- Shuts the outer end of a slot in a gripper's body, to keep grease in and dirt out. A switch holder may replace it later, using the same screw.
- Datum: slot floor, z 0, and the gripper's axis; mm.
- Slot: 10 wide; a jaw slides across its open top at z 15.5.
- A lever inside swings out to 31.5 from the axis; the body's skin lies at 42.5.
- An M3 × 10 cap screw crosses the slot at z 8, 37.2 from the axis. Its head seats in the body, 2.5 outside the slot's wall.
- No load beyond the screw's pull; -35 to 80 °C.
- 1,500 a year.

With no load to carry, this is a plain block of 6061-T6, contoured from flat bar, faced to length and anodised black.

It is 9.9 mm wide and 15.3 mm high, so it slides in by hand, closes the slot nearly full and stays 0.2 mm below the jaw. Its length of 8.8 mm leaves 1.3 mm to the lever at full swing and keeps the outer face 0.9 mm inside the skin.

An M3 thread runs straight across it, 8 mm above the floor. The screw pulls the plug against the slot's wall, and about 7 mm of thread is engaged. The long edges are rounded to 0.6 mm and the end faces chamfered for an easy start.

The model, in build123d:

```python
"""Slot plug.

Its origin is on its underside, below the screw and 37.2 from the gripper's axis; x runs outward.
GUIDE_Z (the slot's top), FLOOR_Z and PIVOT_Z (the screw) are heights over the body's underside.
"""

from build123d import *

BREAK = 0.3  # chamfers of the end faces
GUIDE_Z = 44
SLOT_W, FLOOR_Z = 10, 28.5  # the slot's width and its floor
PIVOT_Z = 36.5
PLUG_W = SLOT_W - 0.1
PLUG_H = GUIDE_Z - FLOOR_Z - 0.2
PLUG_R = 0.6
PLUG_L = 8.8
PLUG_SCREW_D = 3

with BuildPart() as plug:
    with BuildSketch(Plane.YZ):
        RectangleRounded(PLUG_W, PLUG_H, PLUG_R, align=(Align.CENTER, Align.MIN))
    extrude(amount=PLUG_L / 2, both=True)
    chamfer(plug.faces().filter_by(Axis.X).edges(), BREAK)
    with Locations(Pos(0, 0, PIVOT_Z - FLOOR_Z) * Rot(90, 0, 0)):
        Cylinder(PLUG_SCREW_D / 2, PLUG_W, mode=Mode.SUBTRACT)

result = plug.part
```
